This post carries one end of a dispensing machine's bridge, 300 a year. x runs outward from the face against base and beam, y back from the base dowels, z up from the bench.

- Base, from z 15: M6 threads at y ±34, dowels at y 0, all at z 45 and 107.
- Beam: M5 threads at y ±34, dowels at y -13, all at z 390.5 and 479.5. Dowels are 4 mm and stand out 4 mm.
- Beam cover, on the plane y -50: M3 at x 24, z 419 and 451.
- Buffer on the inner face: M4 at y -42, z 404. A crash puts 0.95 kN on it, shared with the far post.
- Cables: 30 mm passages inward at y 12, z 72 and 463.
- Air tube: 10 mm grommet hole in front, x 20, z 102.
- Pendant pocket, outside: M3 at y ±15, z 395.
- Top cap: M3 at x 26, y ±45.

Cables and air have to climb inside, so the post is a hollow 6063 extrusion, 32 x 100 mm and 471 mm long.

The inner wall is 5 mm, because it is clamped against base and beam and takes the dowels; the others are 4 mm. Screws enter through larger holes in the outer wall and bear on the inner one, so tightening them cannot crush the tube. Thickened outer corners give the cover and cap screws their thread.

Taken as a plain cantilever, each post gets 475 N x (404 - 107) mm = 141 N m at the upper base screws. With the holes taken off, the section modulus is about 9,000 mm³, so the stress is about 16 MPa.

At base and beam the lower dowel enters a round hole and the upper one a slot, 1 mm longer upright. The pair still sets the angle, but an error in pitch cannot jam it. The holes are machined from both broad faces, the front and the top before anodising.

The model, in CadQuery:

```python
"""Right column."""

import cadquery as cq

BOTH = (-1, 1)
PITCH = {3: 0.5, 4: 0.7, 5: 0.8, 6: 1, 8: 1.25}
TAP_DRILL = {3: 2.5, 4: 3.3, 5: 4.2, 6: 5, 8: 6.8}
CLEARANCE = {3: 3.4, 4: 4.5, 5: 5.5, 6: 6.6, 8: 9}
COUNTERBORE = {3: 6.5, 4: 8, 5: 9.5, 6: 11, 8: 14}
DOWEL_SLIP = 4.02
DOWEL_FLOAT = 1
LEAD_IN = 0.4
BASE_Z = 15
RIB_Z = (45, 107)  # screw ribs in the side profiles
COLUMN_W, COLUMN_D, COLUMN_Y, COLUMN_TOP = 32, 100, 526, 486
COLUMN_INNER, COLUMN_WALL, COLUMN_BOLT = 5, 4, 34
COLUMN_CAP_SCREWS = [(26, -45), (26, 45)]
DUCT_Y, DUCT_D, DUCT_Z = 12, 30, (72, 463)  # cable windows in the columns
AIR_IN = (20, 102)  # bush in the right column's front
COVER_SCREW_X = 24
HOLSTER_Z = 335
HOLSTER_SCREW = (15, 60)
BEAM_Z = 435
LINE_W = 1.2
LINE_DEEP = 0.5
COLUMN_LINE = 38.5
FLOOR = 6
CASE_H = 34
BOSS_V = 44.5
COVER_SCREW = 16
BUMPER_V = 31
BUMPER_W = 26
X_FLOOR_Y = COLUMN_Y - COLUMN_D / 2 + CASE_H
WEB_Y = X_FLOOR_Y + FLOOR / 2 - COLUMN_Y

column_bolts = [(s * COLUMN_BOLT, z) for s in BOTH for z in RIB_Z]
beam_bolts = [(s * COLUMN_BOLT, BEAM_Z + t * BOSS_V) for s in BOTH for t in BOTH]
# The upper dowel of the base's pair and of the beam's, as (z, y).
column_slots = [(RIB_Z[1], 0), (BEAM_Z + BOSS_V, WEB_Y)]

height = COLUMN_TOP - BASE_Z
half, room, outer = COLUMN_D / 2, COLUMN_D / 2 - COLUMN_WALL, COLUMN_W - COLUMN_WALL
bottom = cq.Workplane("XY", origin=(0, 0, BASE_Z))

# Column section
hollow = [(COLUMN_INNER, room), (outer - 8, room), (outer - 8, room - 6), (outer, room - 6)]
cavity = (
    bottom.polyline(hollow + [(x, -y) for x, y in hollow[::-1]])
    .close()
    .extrude(height)
    .edges("|Z and <X")
    .fillet(2)
    .edges("|Z")
    .filter(lambda e: e.Center().x > outer - 9)
    .fillet(1)
)
lines = (
    cq.Workplane("XY", origin=(0, 0, BASE_Z))
    .pushPoints([(0, -COLUMN_LINE), (0, COLUMN_LINE)])
    .rect(2 * LINE_DEEP, LINE_W)
    .extrude(height)
)
post = (
    cq.Workplane("XY", origin=(0, 0, BASE_Z))
    .box(COLUMN_W, COLUMN_D, height, centered=(False, True, False))
    .edges("|Z and <X")
    .fillet(0.5)
    .edges("|Z and >X")
    .fillet(2)
    .cut(cavity)
    .cut(lines)
)

# Outer side, in (y, z)
outside = cq.Workplane("YZ", origin=(COLUMN_W, 0, 0))
post = (
    post.copyWorkplane(outside)
    .pushPoints(column_bolts)
    .cboreHole(CLEARANCE[6], COUNTERBORE[6], COLUMN_WALL + 1, COLUMN_W)
    .copyWorkplane(outside)
    .pushPoints(beam_bolts)
    .cboreHole(CLEARANCE[5], COUNTERBORE[5], COLUMN_WALL + 1, COLUMN_W)
    .copyWorkplane(outside)
    .pushPoints([(s * HOLSTER_SCREW[0], HOLSTER_Z + HOLSTER_SCREW[1]) for s in BOTH])
    .hole(3, COLUMN_WALL)
)

# Inner side, in (z, y)
inside = cq.Workplane(cq.Plane(origin=(0, 0, 0), xDir=(0, 0, 1), normal=(-1, 0, 0)))
post = (
    post.copyWorkplane(inside)
    .pushPoints([(RIB_Z[0], 0), (BEAM_Z - BOSS_V, WEB_Y)])
    .cskHole(DOWEL_SLIP, DOWEL_SLIP + 2 * LEAD_IN, 90, COLUMN_INNER)
    # For the second dowel of a pair: the slot takes up their pitch error along z.
    .copyWorkplane(inside)
    .pushPoints(column_slots)
    .slot2D(DOWEL_FLOAT + DOWEL_SLIP, DOWEL_SLIP)
    .cutBlind(-COLUMN_INNER)
    .copyWorkplane(inside.workplane(offset=-LEAD_IN))
    .pushPoints(column_slots)
    .slot2D(DOWEL_FLOAT + DOWEL_SLIP, DOWEL_SLIP)
    .extrude(LEAD_IN, taper=-45, combine="cut")
    .copyWorkplane(inside)
    .pushPoints([(z, DUCT_Y) for z in DUCT_Z])
    .hole(DUCT_D, COLUMN_INNER)
    .copyWorkplane(inside)
    .pushPoints([(BEAM_Z - BUMPER_V, X_FLOOR_Y - BUMPER_W - COLUMN_Y)])
    .hole(4, COLUMN_INNER)
)

# Front, in (x, z)
front = cq.Workplane("XZ", origin=(0, -half, 0))
post = (
    post.copyWorkplane(front)
    .pushPoints([(COVER_SCREW_X, BEAM_Z + s * COVER_SCREW) for s in BOTH])
    .hole(3, COLUMN_WALL + 6)
    .copyWorkplane(front)
    .pushPoints([AIR_IN])
    .hole(10, COLUMN_WALL + 6)
)

# Blind threads for the cap
post = (
    post.copyWorkplane(cq.Workplane("XY", origin=(0, 0, COLUMN_TOP)))
    .pushPoints(COLUMN_CAP_SCREWS)
    .cboreHole(TAP_DRILL[3], 3, 10, 10 + 3 * PITCH[3])
)

result = post
```
